Several thin reflecting discs hang one behind another inside a vacuum furnace's door. This is the coolest of them, with three hotter ones between it and the load. Datum: the door's axis, x to the right, z up.
- Pins of 6 mm pass through it: six at radius 380, every 60° from the x axis, and two at x = ±70.
- Spacer tubes 9.5 in diameter on the two middle pins bear on both its faces, and so do thin spacer rings of radius 376 inside the outer pins.
- It is fitted through a round opening of 856.
- An observer looks through it at x = 145, z = −55, and needs 30 mm clear.
- It reaches roughly 950 °C, and may grow 0.75% more or less than the plate that holds the pins.
- High vacuum. 12 a year.

At about 950 °C and with no load but its own weight, this disc does not need molybdenum. Stainless 304 foil, 0.5 mm thick, costs far less and is cut flat by laser in one go.

The diameter is 848, which passes the 856 opening with 4 mm all round. Growth shapes the holes. At radius 380 the disc can shift 380 × 0.0075 = 2.9 mm against its pins, so those six holes are slots 12.5 × 6.5 that point at the middle and give 3 mm each way. Round holes would make the foil buckle.

Near the centre the shift is only 0.5 mm, and slots of 7.5 × 6.5 do. They also stay shorter than the 9.5 mm spacers, which so bear on foil all round; the width of 6.5 alone keeps the spacers from slipping through. All slots are 6.5 wide, so the disc stays centred. One 30 mm hole serves the line of sight.

CAD program (CadQuery, mm):

```python
"""Door backing shield."""

import cadquery as cq

FOIL = 0.5
SPACER_BORE = 6.5
DOOR_PIN_R = 380
DOOR_MIDDLE_R = 70
SLIP = 0.0075
HOT_FACE_R = 424
SIGHT = (145, -55)
SIGHT_D = 30


def slot_length(r):
    return SPACER_BORE + round(2 * SLIP * r)


# A disc of foil; it slips on its pins in slots that point at its middle.
result = (
    cq.Workplane("XZ")
    .circle(HOT_FACE_R)
    .polarArray(DOOR_PIN_R, 0, 360, 6)
    .slot2D(slot_length(DOOR_PIN_R), SPACER_BORE)
    .polarArray(DOOR_MIDDLE_R, 0, 360, 2)
    .slot2D(slot_length(DOOR_MIDDLE_R), SPACER_BORE)
    .pushPoints([SIGHT])
    .circle(SIGHT_D / 2)
    .extrude(FOIL)
)
```
